- Fixed contact through which a 20 mm isolator rod slides. It passes current from the rod to a flexible link, and the rod moves 210 mm.
- Datum: the underside of the moulded wall that holds it. The wall is 38 mm thick, with a 30.4 mm hole on the rod's axis.
- The link's palm lies below the wall: 8 mm thick, bore 30.5 mm.
- A louvred band, 17.5 mm wide, in a seat of 22.4 mm diameter touches the rod.
- The open rod ends 45 mm above the datum. Nothing may stand higher, as the isolating gap starts there.
- The rod's spanner flats rise to 27 mm below the datum, and rollers beneath to 36 mm below.
- 630 A continuous, 20 kA for 4 s. Greased, but may stand for a year in dust.
- 6,000 a year.

Current has to leave the band and enter the palm by the shortest way. The contact therefore has a 42 mm head whose shoulder presses on the palm from below, and the band's groove is centred within 1 mm of that shoulder. The shoulder offers about 570 mm², or 1.1 A/mm² at 630 A.

Above the head a 30 mm stem with an M30 × 1.5 thread passes through palm and wall. One lock nut clamps the palm and a second clamps the wall. That sets the length: 14 + 8 + 7 + 38 + 7 = 74 mm, which ends level with the open rod. Two flats, 36 mm across, hold the head while the nuts are tightened.

The bore is 20.5 mm, so the band carries the current and the rod does not scrape. The groove starts 4.5 mm above the lower end, which keeps the band clear of the rod's flats.

It is turned from copper for conductivity, and silver plated because the plating keeps contact resistance low under grease and dust.

The part in CadQuery (millimetres):

```python
"""Lower contact, upright, with z = 0 at its lower end, 29 below the underside of the wall.

CEILING_Z (that underside), BOSS_Z, SLEEVE_PALM_Z and SLEEVE_Z are heights in the switch; BAND_Z counts from the lower end.
"""

import cadquery as cq

CEILING_Z = 662
BOSS_Z = 700
SLEEVE_PALM_Z = CEILING_Z - 15
SLEEVE_Z = 633
CONTACT_BORE = 20.5
BAND_Z = 4.5
BAND_GROOVE = (22.4, 17.8)
LOCK_NUT = 7
LOWER_CONTACT = [(42, SLEEVE_PALM_Z - SLEEVE_Z), (30, BOSS_Z + LOCK_NUT - SLEEVE_PALM_Z)]


def turned(steps, bore, edges):
    """A stepped round piece along z, with a chamfer at each end."""
    (d0, length0), (d1, length1) = steps
    return (
        cq.Workplane("XY")
        .circle(d0 / 2)
        .extrude(length0)
        .faces("<Z")
        .edges()
        .chamfer(edges[0])
        .union(cq.Workplane("XY").circle(d1 / 2).extrude(length0 + length1))
        .faces(">Z")
        .edges()
        .chamfer(edges[1])
        .cut(cq.Workplane("XY").circle(bore / 2).extrude(length0 + length1))
    )


def band_groove():
    return cq.Workplane("XY", origin=(0, 0, BAND_Z)).circle(BAND_GROOVE[0] / 2).extrude(BAND_GROOVE[1])


def flats(across, height):
    return cq.Workplane("XY").rarray(across + 40, 1, 2, 1).rect(40, 60).extrude(height)


SLEEVE_EDGES = (2, 1)
SLEEVE_FLATS = (36, LOWER_CONTACT[0][1] + 1)

contact = (
    turned(LOWER_CONTACT, CONTACT_BORE, SLEEVE_EDGES)
    .cut(flats(*SLEEVE_FLATS))
    .cut(band_groove())
)

result = contact
```
